- A springy leaf inside the soft tail fin of a swimming robot; it passes the drive's push from the fin's root out into the blade.
- Datum: the tail's axis, distances behind it; heights from the fin's middle.
- Root: a rigid block of sintered nylon ends at 28 mm; its tongue backs one side of the leaf to 36.5 mm, ±7 mm high. The tongue's two pegs, 2.4 mm across, stand at 32 mm, ±4 mm high.
- Blade: silicone poured round the leaf, out to 89 mm and ±48 mm high; about 2 mm thick at 70 mm.
- While it is poured, mould pins 1.5 mm across pinch the leaf at 65 mm, ±12, and at 53 mm, ±28. They leave holes in the silicone, down to the leaf on both sides.
- It bends to a radius of about 40 mm, three times a second, some 16,000 times a charge, in salt water.
- 120 a year.

This is a fatigue part. The strain is half the thickness over the bend radius, so a thin leaf lives long: at 0.08 mm, 0.04 / 40 x 190,000 MPa gives about 190 MPa. The edges of the 6 mm holes see about 1.8 times that, 340 MPa each way; hard-rolled 301 bears some 500 MPa in air, if its edges are smooth.

Salt water is the weak spot. 301 pits in it, most of all under loose silicone, and cracks start at the pits. The holes that the mould's pins leave bare the leaf, so they must be filled with silicone before the fin is used. Rinse the fin in fresh water after the sea, and replace it once it tears or shows rust.

The leaf starts 0.5 mm behind the root block and hangs on both pegs. Its peg holes are 2.8 mm: a sintered peg can come out 0.2 mm thicker than its 2.4 mm, so holes of the pegs' own size would be up to 0.2 mm too tight. At 2.8 mm the thickest pegs keep 0.2 mm for play and for their spacing. It widens from about ±13 to ±32 mm at 56 mm, and ends at 70 mm. The last 19 mm of the blade is silicone alone, and stays soft to fingers. Large radii on the outer corners keep the edge from cutting through.

Silicone grips steel poorly, so six 6 mm holes let it join through the leaf. They lie clear of the four places that the mould's pins pinch. Laser cutting from shim stock needs no tool; the burrs are then polished off, since cracks start there.

The model, in CadQuery:

```python
"""Fin sheet, drawn flat: x = 0 is the tail's axis, the blade runs toward -x, and y is the height from the fin's middle."""

import cadquery as cq

FIN_SHEET_T = 0.08

SEAT_END = -28
SHEET_PEGS = [(-32, 4), (-32, -4)]

sheet = (
    cq.Workplane("XY")
    .polyline([
        (-70, 24), (-56, 34), (SEAT_END - 0.5, 15),
        (SEAT_END - 0.5, -15), (-56, -34), (-70, -24),
    ])
    .close()
    .extrude(FIN_SHEET_T)
)
sheet = sheet.edges("|Z").edges(">X").fillet(3)
sheet = sheet.edges("|Z").edges("<X").fillet(12)
sheet = sheet.edges("|Z").edges(">Y or <Y").fillet(10)

result = (
    sheet.faces(">Z").workplane(origin=(0, 0, 0))
    .pushPoints(SHEET_PEGS)
    .hole(2.8)  # the 2.4 pegs are sintered, and can come out 0.2 thicker
    .pushPoints([(-45, 0), (-60, 0), (-45, 16), (-58, 21), (-58, -21), (-45, -16)])
    .hole(6)  # the silicone keys through these
)
```
